Forty of these rails a year span the side wall of a machine guard, one at the bottom and one at the top, between two slotted corner posts whose faces are 920 mm apart. The posts grip M8 button-head screws, 20 mm long, behind slot lips 4.4 mm thick. An upright door jamb, 40 mm square, meets the rail 20 mm from its front end and carries the same kind of screw in its end, tightened with a 5 mm key from the rail's far side. The rail must also hold the edge of a 6 mm window, or nuts for roof screws, anywhere along its length.

The rail has to hold things anywhere along its length, so a slotted section suits it. I saw 40 x 40 aluminium profile to 920 mm and use the same piece at the top and the bottom.

Each end of the core is tapped M8, 26 mm deep, for the screw that the post grips. The jamb's own screw head slides into the rail's slot, and a 7 mm hole right through the rail, 20 mm from the front end, lets the key reach it.

That hole crosses the end thread, so I check the screw. It is 20 mm long and loses 4.4 mm in the post's lip, so it ends 15.6 mm inside the rail. The hole begins at 16.5 mm, and the key still passes.

The model, in CadQuery:

```python
"""Side rail. It lies along z, with its front end at z = 0; y is up in the guard."""

import cadquery as cq

BAY = 1000
PROFILE, SLOT, LIP, SLOT_WIDE, SLOT_DEEP, CORE = 40, 8.2, 4.4, 20, 12.2, 6.8
CORE_THREAD, KEY_HOLE = 26, 7  # depth of the M8 in each end; hole for the key that tightens a connector
MID = PROFILE / 2  # half the profile

length = BAY - 2 * PROFILE

# The outline and the voids of a square profile
bar = (
    cq.Workplane("XY")
    .rect(PROFILE, PROFILE)
    .extrude(length)
    .edges("|Z")
    .chamfer(1.5)
    .faces(">Z")
    .workplane()
    .rarray(PROFILE - 10, PROFILE - 10, 2, 2)
    .rect(5.6, 5.6)
    .cutThruAll()
)

slot = [(-SLOT / 2, 0), (-SLOT / 2, LIP), (-SLOT_WIDE / 2, LIP), (-SLOT_WIDE / 2, LIP + 3), (-5.6, SLOT_DEEP)]
side = [(x, MID - depth) for x, depth in slot + [(-x, depth) for x, depth in slot[::-1]]]
groove = cq.Workplane("XY").polyline(side).close().extrude(length)
for angle in (0, 90, 180, 270):
    bar = bar.cut(groove.rotate((0, 0, 0), (0, 0, 1), angle))

bar = bar.faces(">Z").workplane(origin=(0, 0, 0)).hole(CORE)
for end in ("<Z", ">Z"):
    bar = bar.faces(end).workplane(origin=(0, 0, 0)).hole(8, CORE_THREAD)

key = cq.Workplane("XZ", origin=(0, 0, MID)).circle(KEY_HOLE / 2).extrude(MID, both=True)
result = bar.cut(key)
```
